- The elbow of a robot arm: it turns with the elbow joint and carries the forearm tube at a right angle.
- Datum: where elbow axis (z) and forearm axis (x) cross.
- Joint: a spigot 100 across and 11 long enters along z, with its shoulder at z = 57. Ten radial M4 threads lie 5.75 inside, 36 degrees apart, the first 18 from x towards y but shifted by 6 to 24. A rubber ring for a 114.6 seat covers the screws.
- Forearm: a tube 75 outside, 71 bore at its end, starting at x = 72. A 4 mm cross pin, 11 from the tube's end on the -y side, sets its angle.
- Four wires run from joint to tube.
- Load: 277 N m about z when the joint's brake slips; 226 of it bends the tube's end.
- Smooth outside, as people may touch it. 100 a year.

Two round ends at right angles, hollow between them for the wires: this shape suits a casting. It is sand cast in A356 round a single core, with walls of about 4.5, and only the two ends are machined.

On z a socket is bored to 100, 11.5 deep. The core narrows behind it and leaves a ledge of metal.

The forearm's end could have been a flange, but that needs screws and a wider elbow. Instead a sleeve 40 long, 70.9 outside and 58 inside, goes into the tube and is bonded. At 226 N m the sleeve sees 12 MPa. The bond sees 226,000 / (π x 35.4² x 40) = 1.4 MPa of shear. The reamed pin hole fixes the tube's angle while the adhesive cures, and backs the bond up.

The back is a shallow dome, and the junction is rounded to 4, so nothing catches a sleeve or a finger.

Inside, the wires cross three edges that would chafe them if they were sharp: where the forearm's room opens out of the dome, where it has narrowed to 58 at x = 60, and the sleeve's mouth at x = 112. The first two are rounded to 2 in the core box, and the third to 1 when the end is machined. The first rounding reaches x = 56 and z = 35, so the core starts to narrow 1 beyond it, at x = 57 and z = 36.

CAD program (CadQuery, mm):

```python
"""Elbow casting."""

import math
import cadquery as cq

SUNK_HEAD = 2.24  # ISO 10642, in diameters
PRESS = 0.02  # a hole for a pressed m6 pin is reamed so much under size
WRIST_OFFSET = 109.15
RING_T = 1.2
CLOCK_PIN = 4
ODD_SCREW = 6
BOND = 0.06

LARGE_OUT, LARGE_BRANCH, LARGE_BRANCH_R = 64, 71.5, 58.5
LARGE_SCREW, LARGE_RADIAL = 4, 10
LARGE_SPIGOT_D, LARGE_SPIGOT = 100, 11
LARGE_SOCKET = LARGE_SPIGOT + 0.5
SMALL_OUT, SMALL_BRANCH, SMALL_BRANCH_R = 47, 47.65, 37.5
SHOULDER_OFFSET, WRIST_LINK = LARGE_OUT + LARGE_BRANCH, SMALL_OUT + SMALL_BRANCH
ELBOW_OFFSET = SHOULDER_OFFSET + WRIST_LINK - WRIST_OFFSET
ELBOW_RIM, ELBOW_BRANCH, ELBOW_WAIST, ELBOW_BACK, ELBOW_WALL = ELBOW_OFFSET - LARGE_OUT, 72, 28, 44, 4.5
SLEEVE_L = 22
FORE_SEAT = 71
ELBOW_SLEEVE, ELBOW_SLEEVE_BORE = 40, 58
ELBOW_CORE_EDGE, ELBOW_MOUTH_EDGE = 2, 1  # radii of the inner edges that the wires cross
HEAD_SUNK = 0.3


def angles(count, first=0):
    return [first + 360 * k / count for k in range(count)]


def outline(points):
    """A sketch through corners (u, v) or (u, v, radius)."""
    sketch = cq.Sketch().polygon([p[:2] for p in [*points, points[0]]])
    for p in points:
        if len(p) > 2:
            corner = cq.selectors.NearestToPointSelector((p[0], p[1], 0))
            sketch = sketch.reset().vertices(corner).fillet(p[2])
    return sketch.reset()


def both_sides(half):
    return half + [(-p[0], *p[1:]) for p in half[::-1]]


def radial_angles():
    """One screw is off the pitch, so that a coupling goes together in one position only."""
    first, *others = angles(LARGE_RADIAL, 180 / LARGE_RADIAL)
    return [first + ODD_SCREW, *others]


ELBOW_END = ELBOW_BRANCH + ELBOW_SLEEVE
ELBOW_NECKS, ELBOW_SLEEVE_D, ELBOW_LEAD_IN = (LARGE_SPIGOT_D / 2 - 3, ELBOW_SLEEVE_BORE / 2), FORE_SEAT - 2 * BOND, 0.8


def elbow_body(inset):
    """A dome on the elbow's axis (z) with a branch along the forearm (x); with an inset, the cored room, which narrows at socket and sleeve."""
    r = LARGE_BRANCH_R - inset
    # Both narrowings start 1 beyond the rounded edge between the two rooms.
    if inset:
        rim = [(r, ELBOW_RIM - 21), (ELBOW_NECKS[0], ELBOW_RIM - 15), (ELBOW_NECKS[0], ELBOW_RIM)]
        neck = [(ELBOW_BRANCH - 15, SMALL_BRANCH_R - inset), (ELBOW_BRANCH - 12, ELBOW_NECKS[1], ELBOW_CORE_EDGE),
                (ELBOW_END, ELBOW_NECKS[1])]
    else:
        rim = [(r, ELBOW_RIM)]
        neck = [(ELBOW_END, SMALL_BRANCH_R)]
    whole = outline([(0, inset - ELBOW_BACK - 1, 150),
                     *both_sides([(r - 11, inset - ELBOW_BACK + 5, 34 - inset), (r, ELBOW_WAIST - 8, 90 - inset), *rim])])
    half = whole.push([(100, 0)]).rect(200, 400, mode="s").reset()
    dome = cq.Workplane("XZ").placeSketch(half).revolve(360, (0, 0), (0, 1))
    branch = (
        cq.Workplane("XZ")
        .placeSketch(outline([(0, 0), (0, SMALL_BRANCH_R - inset), *neck, (ELBOW_END, 0)]))
        .revolve(360, (0, 0), (1, 0))
    )
    return (
        dome.union(branch)
        .edges()
        .filter(lambda e: e.geomType() == "BSPLINE")
        .fillet(ELBOW_CORE_EDGE if inset else 4)
    )


piece = elbow_body(0).cut(elbow_body(ELBOW_WALL))

# the socket, with a seat for the ring around it
socket_r = LARGE_BRANCH_R - RING_T
rim_plane = cq.Workplane("XY", origin=(0, 0, ELBOW_RIM))
piece = piece.cut(rim_plane.circle(LARGE_SPIGOT_D / 2).extrude(-LARGE_SOCKET))
piece = piece.cut(rim_plane.circle(LARGE_BRANCH_R + 3).circle(socket_r).extrude(-LARGE_SOCKET))

# radial screws
for angle in radial_angles():
    x, y = math.cos(math.radians(angle)), math.sin(math.radians(angle))
    seat = cq.Plane(
        origin=(socket_r * x, socket_r * y, ELBOW_RIM - LARGE_SOCKET / 2),
        xDir=(0, 0, 1),
        normal=(x, y, 0),
    )
    piece = piece.copyWorkplane(cq.Workplane(seat)).cskHole(
        LARGE_SCREW + 0.2,
        SUNK_HEAD * LARGE_SCREW + 2 * HEAD_SUNK,
        90,
        depth=socket_r - LARGE_SPIGOT_D / 2 + 0.5,
    )

# the sleeve
r = ELBOW_SLEEVE_D / 2
piece = piece.cut(
    cq.Workplane("XZ")
    .polyline([
        (ELBOW_BRANCH, r),
        (ELBOW_BRANCH, r + 5),
        (ELBOW_END, r + 5),
        (ELBOW_END, r - ELBOW_LEAD_IN),
        (ELBOW_END - ELBOW_LEAD_IN, r),
    ])
    .close()
    .revolve(360, (0, 0), (1, 0))
)
piece = piece.faces(">X").edges(cq.selectors.RadiusNthSelector(0)).fillet(ELBOW_MOUTH_EDGE)  # the sleeve's mouth

# the clocking pin
piece = piece.copyWorkplane(
    cq.Workplane("XZ", origin=(ELBOW_BRANCH + SLEEVE_L / 2, -FORE_SEAT / 2, 0))
).hole(CLOCK_PIN - PRESS, (FORE_SEAT - ELBOW_SLEEVE_BORE) / 2 + 0.2)

result = piece
```
